Two of these per fume extractor, 40,000 a year, fix the levers that pull the lid onto its seal. Measured outward (x) from an upright seat on the body's wall and upward (z) from the lever's pivot, the seat has a 4.8 mm peg, 1.6 long, at z = 0, and two 2.9 × 9.5 screws come through the 2.4 mm wall at z = −19.5, 10 apart. The lever turns through 90° on a 2.5 mm pin at x = 7.5, z = 0, its cheeks 21.3 apart inside, and must stop with its web at x = 8.9 when shut; a hook's two ears, 17.7 apart inside, pass between cheeks and base, and the pin is pulled up with 50 N for months on end.

A steady pull calls for a plastic that creeps little, so the base is moulded in 30% glass-filled nylon. It is a plate 24.5 wide and 1.6 thick with two lugs, each 3 thick. They stand 17.2 wide overall, inside the hook's ears. Holes of 2.7 let the pin turn freely, and each lug bears 25 N on 2.8 × 2.5 mm, under 4 MPa.

The pull acts 7.5 mm off the wall, so it presses the plate's top edge inward and lifts its foot. The screws sit at the foot, 25 mm below that edge, and share only 50 × 7.5/25 = 15 N. The peg's hole takes the upward force.

The screw bosses are 8.9 high, so they also stop the shut lever. Two low guides, 20.9 across, centre its cheeks. Everything draws square to the wall except the lug holes, which side pins form.

The model, in FreeCAD:

```python
"""Latch base."""

import math
import FreeCAD as App
import Part
from FreeCAD import Vector

WALL = 2
DRAFT = 1
FINE_DRAFT = 0.5  # polished walls, ribs and bores
PILOT_3_FILLED = 2.5
BODY_H = 79
PANEL_PLAY = 0.2
LATCH_W, LATCH_T = 24.5, 1.6
LATCH_IN = LATCH_W - 2 * LATCH_T - 0.4
LEVER_PIVOT = (7.5, 0)
PIN_FREE = 2.7
EYE_R = 3
LEVER_OUT = 11.3
LEVER_FOOT = -24
GRIP_W = 17.2
LEVER_TOP = LEVER_PIVOT[0] - LATCH_T  # meets the base when the lever is open
LATCH_SCREW_Z, LATCH_SCREW_PITCH, LEVER_STOP, PEG_D = -19.5, 10, 8.9, 4.8

X_AXIS = Vector(1, 0, 0)
Y_AXIS = Vector(0, 1, 0)


def pilot(d, depth, pos, direction):
    """A drafted hole for a thread-forming screw: widest at pos, and d across at half its depth."""
    lean = depth / 2 * math.tan(math.radians(FINE_DRAFT + 0.1))
    return Part.makeCone(d / 2 + lean, d / 2 - lean, depth, pos, direction)


def cheeks(width, thickness, root, tip):
    """Two upright walls of a latch piece, drafted from x = root to x = tip."""
    lean = abs(tip - root) * math.tan(math.radians(DRAFT))
    z = -BODY_H / 2
    walls = []
    for y in (-(width - thickness) / 2, (width - thickness) / 2):
        profile = Part.makePolygon([
            Vector(root, y - thickness / 2, z),
            Vector(tip, y - thickness / 2 + lean, z),
            Vector(tip, y + thickness / 2 - lean, z),
            Vector(root, y + thickness / 2, z),
            Vector(root, y - thickness / 2, z),
        ])
        walls.append(Part.Face(profile).extrude(Vector(0, 0, BODY_H)))
    return Part.makeCompound(walls)


x = LEVER_PIVOT[0] + EYE_R
points = [(LATCH_T, -4), (x, -2.6), (x, EYE_R), (LATCH_T, LEVER_TOP - 0.5), (LATCH_T, -4)]
profile = Part.makePolygon([Vector(px, -LATCH_W, pz) for px, pz in points])
lug = Part.Face(profile).extrude(Vector(0, 2 * LATCH_W, 0))
eye_edges = [e for e in lug.Edges if e.CenterOfMass.x > x - 0.01 and e.Length > LATCH_W]
lug = lug.makeFillet(EYE_R, eye_edges)
lugs = lug.common(cheeks(GRIP_W, 3, LATCH_T, LEVER_OUT))

# guides for the lever's cheeks
guides = [
    Part.makeBox(WALL, 2.4, 2 * EYE_R, Vector(LATCH_T, y - 2.4 / 2, -EYE_R))
    for y in (-(LATCH_IN - 2.4) / 2, (LATCH_IN - 2.4) / 2)
]

plate = Part.makeBox(LATCH_T, LATCH_W, LEVER_TOP - LEVER_FOOT, Vector(0, -LATCH_W / 2, LEVER_FOOT))
plate = plate.makeFillet(1, [e for e in plate.Edges if e.Length < LATCH_T + 0.01])
plate = plate.cut(Part.makeCylinder((PEG_D + PANEL_PLAY) / 2, LATCH_T + 2, Vector(-1, 0, 0), X_AXIS))

# The screw bosses also stop the shut lever
screws = [Vector(0, y, LATCH_SCREW_Z) for y in (-LATCH_SCREW_PITCH / 2, LATCH_SCREW_PITCH / 2)]
bosses = [Part.makeCone(3.3, 3.1, LEVER_STOP, p, X_AXIS) for p in screws]
pilots = [pilot(PILOT_3_FILLED, LEVER_STOP, p, X_AXIS) for p in screws]

pin = Part.makeCylinder(PIN_FREE / 2, 2 * LATCH_W, Vector(LEVER_PIVOT[0], -LATCH_W, LEVER_PIVOT[1]), Y_AXIS)

base = plate.multiFuse(lugs.Solids + guides + bosses).removeSplitter()
base = base.cut(pilots + [pin])

result = base
Part.show(result)
```
